A ball rail stands upright at the end of a gripper's beam, and something has to join the two. The beam is square steel tube, 45 mm wide with a 2 mm wall, and it meets the rail at mid-height.

The rail is 23 mm wide and 160 mm long. It has two M6 threads in its back, 120 mm apart and 12 mm deep, and its screws are M6 × 20. They must go in and come out with the beam in place.

On the rail slides a carrier of 13 kg, its weight about 60 mm in front of the rail's back, with a load of up to 30 kg about 200 mm in front. The rail has to stay straight, since its carriage must move freely over 6 mm under a light spring. We make 150 a year.

The beam supports only the middle 45 mm of a 160 mm rail, so this plate must be stiff enough to back the rest. Laser-cut S235, 10 mm thick when finished, is stiff enough. It is welded to the beam's end, milled on the rail's side and then painted.

It is as long as the rail and 50 mm wide, which leaves 2.5 mm beside the beam for the weld. The two 6.6 mm holes are 60 mm above and below the middle, well outside the beam, so a key reaches the screws from behind. A 20 mm screw passes the plate and has 10 mm left for the 12 mm thread.

Load and carrier tip the rail with 294 × 0.2 + 128 × 0.06 = 67 Nm, or about 560 N at each screw. Over the 37.5 mm from the beam's edge that makes 25 MPa and bends the plate by about 0.01 mm, too little to bind the carriage.

The weld does more harm than the load. As it shrinks it can draw the plate's ends back by about 0.1 mm, and the screws would then bend the rail to match; a plate only cut, welded and painted is therefore not flat enough. So it is cut from 12 mm plate and welded to the beam, and then the rail's side is milled down to 10 mm, flat within 0.03 mm. For painting, a strip 25 mm wide is masked under the 23 mm rail: the rail sits on bare steel, and the rest of the face doesn't rust. The program draws the plate as milled.

The part in CadQuery (millimetres):

```python
"""Rail plate."""

import cadquery as cq

CLEAR = {4: 4.5, 5: 5.5, 6: 6.6, 8: 9, 10: 11, 12: 13.5, 16: 17.5}
RAIL_PITCH = 120
RAIL_PLATE = (50, 160, 10)  # cut from 12 mm; after welding, the rail's side is milled to this thickness, flat within 0.03, and masked from paint under the rail


def pair(x, y):
    return [(x, y), (x, -y)]


RAIL_SCREWS = pair(0, RAIL_PITCH / 2)


def flat(size, points, d):
    return (
        cq.Workplane("XY")
        .box(*size, centered=(True, True, False))
        .edges("|Z")
        .fillet(4)
        .faces(">Z")
        .workplane(origin=(0, 0, 0))
        .pushPoints(points)
        .hole(d)
    )


def make_rail_plate():
    return flat(RAIL_PLATE, RAIL_SCREWS, CLEAR[6])


result = make_rail_plate()
```
